Please design the shaft of a drone's outrunner motor. The rotor bell hangs on it and drives the propeller directly, so the shaft passes no drive torque. It carries the lift, 67 N upward, and keeps the bell true at 6,200 rpm.

Heights are from the underside of the lower bearing, in mm. Two 8 × 19 × 6 bearings sit at 0 to 6 and 22.5 to 28.5, with a loose spacer between their inner rings. The bell has an 8.00 bore from 28.5 to 42.5 and rests on the upper inner ring. The propeller hub lies on the bell at 42.5 and is centred by a 10.0 hole, 8.9 deep. Below the lower bearing 9 mm is free.

The shaft goes in from above, through the bell, then the bearings. It sees pesticide mist. We make 1,600 a year.

Mist and running fits together point to stainless 420: it is turned, hardened to 48 HRC, ground and passivated.

Lift decides the ends. At the top a head of 9.95 mm, 2.5 high, lies on the bell, so the bell can't pull off upward. The same head centres the hub in its 10.0 hole. At the bottom a groove of 7 mm diameter, 0.95 wide, takes a retaining clip just under the lower bearing. The 2 mm of shaft below the groove sees 67 / (π × 7 × 2) = 1.5 MPa.

The diameters follow the fits. The journal is 8.005 for the bearings. Over the upper 11 mm inside the bell it grows to 8.03, a press fit. The larger part comes last, so the journal passes the bell's bore with only 0.005 of interference. Overall the shaft is 48 long and ends 3 below the bearing.

The part in FreeCAD (millimetres):

```python
"""Motor shaft. Its head takes the lift of the bell and centres the hub. The underside of the lower bearing is at z = 15.5."""

import FreeCAD as App
import Part
from FreeCAD import Vector

LEAD_IN = 0.5
SHAFT_D = 8
CARRIER_Z = (15.5, 44)
BELL_CEILING = 48
HEAD_D, HEAD_H, GROOVE_D, GROOVE_W, SHAFT_END = 10, 2.5, 7, 0.95, 12.5
Z_HUB = 58


def turned(points):
    """A solid of revolution from (radius, position along the axis) corners."""
    corners = [Vector(r, 0, h) for r, h in points]
    face = Part.Face(Part.makePolygon(corners + corners[:1]))
    return face.revolve(Vector(0, 0, 0), Vector(0, 0, 1), 360)


JOURNAL_D, BELL_SEAT_D = SHAFT_D + 0.005, SHAFT_D + 0.03  # ground: k5 in the bearings, and a press fit in the bell
GROOVE_TOP = CARRIER_Z[0] - 0.05
SHAFT_PROFILE = [(JOURNAL_D / 2 - 0.3, SHAFT_END), (JOURNAL_D / 2, SHAFT_END + 0.3), (JOURNAL_D / 2, GROOVE_TOP - GROOVE_W), (GROOVE_D / 2, GROOVE_TOP - GROOVE_W), (GROOVE_D / 2, GROOVE_TOP),
                 (JOURNAL_D / 2, GROOVE_TOP), (JOURNAL_D / 2, BELL_CEILING - 2), (BELL_SEAT_D / 2, BELL_CEILING - 1), (BELL_SEAT_D / 2, Z_HUB),
                 (HEAD_D / 2 - 0.025, Z_HUB), (HEAD_D / 2 - 0.025, Z_HUB + HEAD_H - LEAD_IN), (HEAD_D / 2 - 0.025 - LEAD_IN, Z_HUB + HEAD_H)]

result = turned([(0, SHAFT_END), *SHAFT_PROFILE, (0, Z_HUB + HEAD_H)])
Part.show(result)
```
